A small industrial robot must carry its type, serial number and electrical ratings where an electrician can read them, next to the sockets on its base.

- Place: the flat, painted top of the connector box. Datum: midway between two M3 tapped holes, 72 mm apart across the box.
- Free flat area: 50 mm to each side, 25 mm to the rear and 25 mm to the front.
- The holes take button-head screws with 5.7 mm heads.
- No load but wiping and the odd knock; indoor dust and oil mist.
- Hands pass close by when the cables are plugged in.
- 450 a year.

The plate needs room for text and no edge that catches a sleeve. I make it 80 x 40 mm, which leaves about 66 mm of clear width between the screw heads and stays inside the free area on all sides.

It lies flat on the box and carries nothing, so 0.8 mm of 5052 aluminium is enough. The sheet doesn't rust where the paint is scratched. Laser cutting suits 450 a year, as it needs no tool and makes outline and holes in one pass. Tumbling then takes the burr off, and paint gives the ground for the lettering.

The two holes are 3.4 mm, 72 mm apart, so the M3 screws go in with 0.2 mm of play all round. They leave 2.3 mm of metal to the ends. The corners are rounded to 2 mm for the hands that pass.

The model, in build123d:

```python
"""Rating plate."""

import math
from typing import NamedTuple
from build123d import *

STOCK = 2
FINE_PITCH = {8: 1}  # the thread of an M8 connector to IEC 61076-2-104
PITCH = {2.5: 0.45, 3: 0.5, 4: 0.7, 5: 0.8, 6: 1, 10: 1.5, **FINE_PITCH}
CLEARANCE = {2.5: 2.9, 3: 3.4, 4: 4.5, 5: 5.5, 6: 6.6, 10: 11}
ZERO_PIN = 4  # gauge pin that sets a joint of the robot to 0
FOOT_H = 16
FOOT_HOLES = 160
DECK_TOP = 104
BOX_END = 176
BOX_H = 94
BOX_WALL = 7
WINDOW_Z = 46
FLOOR_Z = 8
RATING_Y, RATING_W, RATING_L, RATING_T, OUTER_EARTH = 146, 80, 40, 0.8, (-38, 112)
STOP_R = 70
GUIDE_ANGLE = 24.5
TURN_ZERO = (20, 72)


class Reducer(NamedTuple):
    d: float
    ring_h: float
    height: float
    pcd: float
    count: int
    screw: int
    out_d: float
    out_pcd: float
    out_count: int
    out_screw: int
    cup_r: float
    hollow: float = 0
    shaft: float = 0
    shaft_end: float = 0
    spigot: float = 0


TURN_GEAR = Reducer(110, 22, 36, 102, 12, 4, 85, 74, 10, 5, 31, 29, 38, 60, 60)
TURN_TUBE_SEAT = (25, 12.5)


def frame(origin, z, x):
    return Location(Plane(origin, x_dir=x, z_dir=z))


def back(y, x=0, z=0):
    return frame((x, y, z), (0, 1, 0), (1, 0, 0))


def up(z, x=0, y=0):
    return Location((x, y, z))


def down(z, x=0, y=0):
    return frame((x, y, z), (0, 0, -1), (1, 0, 0))


def polar(r, angle):
    return r * math.cos(math.radians(angle)), r * math.sin(math.radians(angle))


def circle(pcd, count, start=0):
    return [polar(pcd / 2, start + 360 * k / count) for k in range(count)]


def corners(w, h, x=0, y=0):
    return [(x + i * w / 2, y + j * h / 2) for i, j in ((-1, -1), (1, -1), (1, 1), (-1, 1))]


class Holes(NamedTuple):
    """Like holes in a face whose z points out of the metal. kind: drill, ream or tap (d is then the thread); sink: a counterbore."""
    at: Location
    points: list
    d: float
    depth: float
    kind: str = "drill"
    through: bool = False
    sink: tuple = ()

    @property
    def drilled(self):
        return self.depth + (0 if self.through or self.kind == "drill" else 3 * PITCH[self.d] if self.kind == "tap" else 1)

    def places(self, lift=0):
        return [self.at * Pos(x, y, lift) for x, y in self.points]


class Seat(NamedTuple):
    """A bore in a casting, from the face `at` down; cored: the diameter that the casting brings; fit: finished with the boring head."""
    at: Location
    d: float
    depth: float
    cored: float = 0
    fit: bool = False


FLOOR_POINTS = [(-58, -55), (58, -55), (46, 92), (-46, 92)]
BASE_BRACKET, EARTH_POINT = (-68, 0), (-36, -54)
PANEL_POINTS = corners(102, 60)
BASE_FEATURES = {
    "foot": Holes(down(0), corners(FOOT_HOLES, FOOT_HOLES), 11, FOOT_H, through=True),
    "dowels": Holes(down(0), [(-86, 60), (86, 60)], 6, FOOT_H, "ream", True),
    "floor": Holes(down(FLOOR_Z), [(x, -y) for x, y in FLOOR_POINTS], 4, 8, "tap"),
    "pilot": Seat(up(DECK_TOP), TURN_GEAR.spigot, 3.5, fit=True),
    "tube": Seat(up(DECK_TOP - 3.5), TURN_TUBE_SEAT[0], 9, fit=True),
    "gear": Holes(up(DECK_TOP), circle(TURN_GEAR.pcd, TURN_GEAR.count), 4, 12, "tap", True),
    "stop": Holes(up(DECK_TOP), [polar(STOP_R, 270 + side * GUIDE_ANGLE) for side in (-1, 1)], 6, 12, "tap", True),
    "zero": Holes(up(DECK_TOP + STOCK), [TURN_ZERO], ZERO_PIN, 8, "ream"),
    "wiring": Holes(up(DECK_TOP + STOCK), [BASE_BRACKET, EARTH_POINT], 4, 12 + STOCK, "tap", True),
    "panel": Holes(back(BOX_END, 0, WINDOW_Z), PANEL_POINTS, 4, 8, "tap"),
    "rating": Holes(up(BOX_H, 0, RATING_Y), [(side * (RATING_W / 2 - 4), 0) for side in (-1, 1)], 3, BOX_WALL, "tap", True),
    "earth": Holes(up(BOX_H), [OUTER_EARTH], 4, BOX_WALL, "tap", True),
}

with BuildPart() as part:
    with BuildSketch():
        RectangleRounded(RATING_W, RATING_L, 2)
        with Locations(BASE_FEATURES["rating"].points):
            Circle(CLEARANCE[3] / 2, mode=Mode.SUBTRACT)
    extrude(amount=RATING_T)

result = part.part
```
